Two of these plates, 6.3 mm apart, form the body and fixed handle of ferrule crimping pliers; 100,000 are needed a year. From the crimp axis, with y toward the head, each takes four jaw pins with 3.6 mm ends on an 8.9 mm radius (the first at -9°, then every 90°), a spring rivet with a 3 mm end at (18.8, -35), and two pins with 5 mm ends at (22.6, -96.3) and (29.6, -136.2) that hold a leaf-like spring lever. The jaws' noses pass through the plate and rock on their pins: their far corners lie 5.9 mm from the axis when shut and 8.6 mm when open, 48° clockwise of the pin, where the plate must stop them. A ring of 20.9 mm radius turns behind it. Each jaw pin loads the plate with up to 2.4 kN and the upper lever pin with 3.5 kN. The handle should flex with the lever, and on an oversize workpiece the moving handle must land on its edge 40 to 50 mm below the axis.

The plate is a spring as well as a body, so I use 42CrMo4, stamped 3 mm thick, hardened to 50 HRC and blackened. A jaw pin then bears with 2400 / (3 × 3.6) = 220 MPa, which is easy for this steel.

- **Head:** a 21 mm radius covers the turning ring.
- **Window:** four points, rounded at 1 mm, give the noses room to swing and stop their corners. Between the points the plate comes in to about 4.4 mm from the axis, which keeps metal around the jaw pins.
- **Waist:** above the upper lever pin the inner edge is cut away to leave about 9 mm, so the handle bends with the lever. At the pin it returns to full depth. Large radii keep notches out of the bent edge, which should be fine blanked and peened.
- **Lobe:** the edge bulges 40 to 52 mm below the axis to catch the moving handle.
- **End:** three low barbs on each edge hold a pressed-on grip.

The part in CadQuery (millimetres):

```python
"""Frame plate."""

from math import cos, radians, sin, tan
import cadquery as cq


def polar(r, angle, centre=(0, 0)):
    return centre[0] + r * cos(radians(angle)), centre[1] + r * sin(radians(angle))


def on(place, corners):
    """Corners that are given in a placed frame, in the plan."""
    return [(*(place * cq.Location((x, y, 0))).toTuple()[0][:2], *r) for x, y, *r in corners]


def barbs(a, b, height):
    """Saw teeth on the edge from a to b, with their ramps toward +x."""
    teeth = [(x + dx, dy, r) for x in BARBS for dx, dy, r in ((0, 0, BARB_R), (0, height, BARB_R), (BARB_L, 0, BLEND))]
    return [(x, a[1] + (b[1] - a[1]) * (x - a[0]) / (b[0] - a[0]) + dy, r) for x, dy, r in teeth]


PLATE_T = 3
FIT = 0.04
BLEND = 1.2
JAW_BORE = 5
RIVET, JAW_PIN = (3.5, 3, 3.9), (4, 3.6, JAW_BORE - FIT)
LEVER_PIN = (5.6, 5, 5.6)
HEAD_R = 21
JAW_PIN_R = 8.9
JAW_ANGLES = [-9 + 90 * k for k in range(4)]
JAW_PINS = [polar(JAW_PIN_R, a) for a in JAW_ANGLES]
WINDOW_WAIST, WINDOW_POINT = (3.75, -3, 5), (11, 40.5, 1)  # radius, angle from a jaw pin, rounding
ANCHOR = (18.8, -35)
FIXED_GRIP = cq.Location((4.2, -56.3, 0), (0, 0, 1), -90 + 12.6)
TANG = [(-15, 22), (42, 16.3), (68, 13), (92, 12), (89.5, 2.5), (-15, 1.6)]  # the steel inside a grip
BARBS, BARB_L, BARB_H, BARB_R = [74, 78.5, 83], 3, 0.6, 0.25  # on both edges of the steel; they bite into the grip
FULCRUM, TAIL_PIN = (43, 9.2), (83.5, 7.4)
LEVER_PINS = on(FIXED_GRIP, [FULCRUM, TAIL_PIN])
STEM = [(*TANG[0], 20), *[(*p, 50) for p in TANG[1:3]], *barbs(*TANG[2:4], BARB_H), (*TANG[3], 3), (*TANG[4], 3), *barbs(*TANG[4:], -BARB_H)[::-1]]
WAIST = [(72.8, 2.4, 3), (66, 5.2, 20), (53, 4.5, 40), (43, 1.7, 14), (29, 7.7, 70), (9, 11.2, 8), (3, 1.7, 3), (-1, 1.7, 2)]  # it springs with the lever
FRAME = [(HEAD_R, 0), *on(FIXED_GRIP, STEM + WAIST), (-0.4, -52, 7.5), (-0.6, -40.4, 7), (9.4, -37, 2.5),
         (10.3, -21, 5), (7.7, -17.6, 2), (2, -20.5, 14), (-HEAD_R, -20.5, 19.5), (-HEAD_R, 0)]


def roundings(corners):
    """Start, middle and end of the arc at each corner (x, y, radius) between the first and the last."""
    arcs = []
    for before, (x, y, r), after in zip(corners, corners[1:-1], corners[2:]):
        corner = cq.Vector(x, y)
        u = (cq.Vector(*before[:2]) - corner).normalized()
        v = (cq.Vector(*after[:2]) - corner).normalized()
        half = u.getAngle(v) / 2
        reach = r / tan(half)
        middle = corner + (u + v).normalized() * (r / sin(half) - r)
        arcs.append([p.toTuple()[:2] for p in (corner + u * reach, middle, corner + v * reach)])
    return arcs


def trace(path, arcs):
    """Lines and arcs, on from the path's current point."""
    for start, middle, end in arcs:
        path = path.lineTo(*start).threePointArc(middle, end)
    return path


def outline(corners):
    """A closed wire through corners (x, y, radius)."""
    arcs = roundings([corners[-1], *corners, corners[0]])
    return trace(cq.Workplane("XY").moveTo(*arcs[-1][2]), arcs).close()


plate = (
    trace(cq.Workplane("XY").moveTo(HEAD_R, 0), roundings(FRAME))
    .lineTo(-HEAD_R, 0)
    .threePointArc((0, HEAD_R), (HEAD_R, 0))
    .close()
    .extrude(PLATE_T)
)

window = outline([(*polar(r, a + turn), f) for a in JAW_ANGLES for r, turn, f in (WINDOW_WAIST, WINDOW_POINT)])
plate = plate.cut(window.extrude(PLATE_T))

for d, places in (JAW_PIN[1], JAW_PINS), (RIVET[1], [ANCHOR]), (LEVER_PIN[1], LEVER_PINS):
    plate = plate.faces(">Z").workplane(origin=(0, 0, PLATE_T)).pushPoints(places).hole(d)

result = plate
```
